On each side of our dumper the front wheel hangs on a sprung arm. Please design the seat on which the spring stands.

The arm is a box with two upright steel cheeks, 20 mm thick and 130 mm apart over their outer faces. Their top edges are level up to 40 mm ahead of the spring's centre, where they start to round down with a radius of 60 mm, and the seat rests on them. The spring is a polyurethane cylinder of 125 mm diameter with a 27 mm hole through it. It stands upright, centred between the cheeks, and must not wander.

It presses with 40 kN at rest and 66 kN with the arm fully up. Mud and stones get everywhere here. Two per machine, 80 a year.

The seat is a short bridge over the 90 mm gap between the cheeks. With 66 kN spread over that gap, the moment is 66 × 0.09 / 8 = 0.74 kNm. Of the 125 mm under the spring the cheeks bear only 102.5 mm, as they round down ahead of that. Counting only this length, less a 16 mm hole, a 20 mm plate has 5.8 cm³ and sees 129 MPa. S355 carries that with room for shocks.

The plate is 130 mm wide, so it ends flush with the cheeks' outer faces and can be welded along them. It reaches 65 mm forward from the spring's centre, just past the rubber, and 81 mm to the rear. The two front corners are rounded to 30 mm. The front 25 mm overhang the cheeks' rounded ends, so the plate must not be turned round.

An M16 thread in the centre takes a cap screw. Its 24 mm head stands up into the spring's 27 mm hole and keeps it in place, so no ring has to be welded on that would trap mud. The blank is laser-cut, then tapped.

The model, in FreeCAD:

```python
"""Spring plate. On the arm; a screw's head centres the spring on it."""

import FreeCAD as App
import Part
from FreeCAD import Vector

FRAME_X = 464
SHELF_T = 20
BEAM_X = 480
CHEEK_T = 20
BEAM_GAP = 90
BEAM_MID, BEAM_OUT = BEAM_X + CHEEK_T + BEAM_GAP / 2, BEAM_X + 2 * CHEEK_T + BEAM_GAP

SHELF_REACH = BEAM_MID - FRAME_X

half = (BEAM_OUT - BEAM_X) / 2

plate = Part.makeBox(SHELF_REACH + half, 2 * half, SHELF_T, Vector(-SHELF_REACH, -half, 0))

# The upright edges at the +x end
corners = [
    e for e in plate.Edges
    if abs(e.CenterOfMass.x - half) < 0.01 and abs(e.CenterOfMass.z - SHELF_T / 2) < 0.01
]
plate = plate.makeFillet(30, corners)

result = plate.cut(Part.makeCylinder(16 / 2, SHELF_T))
Part.show(result)
```
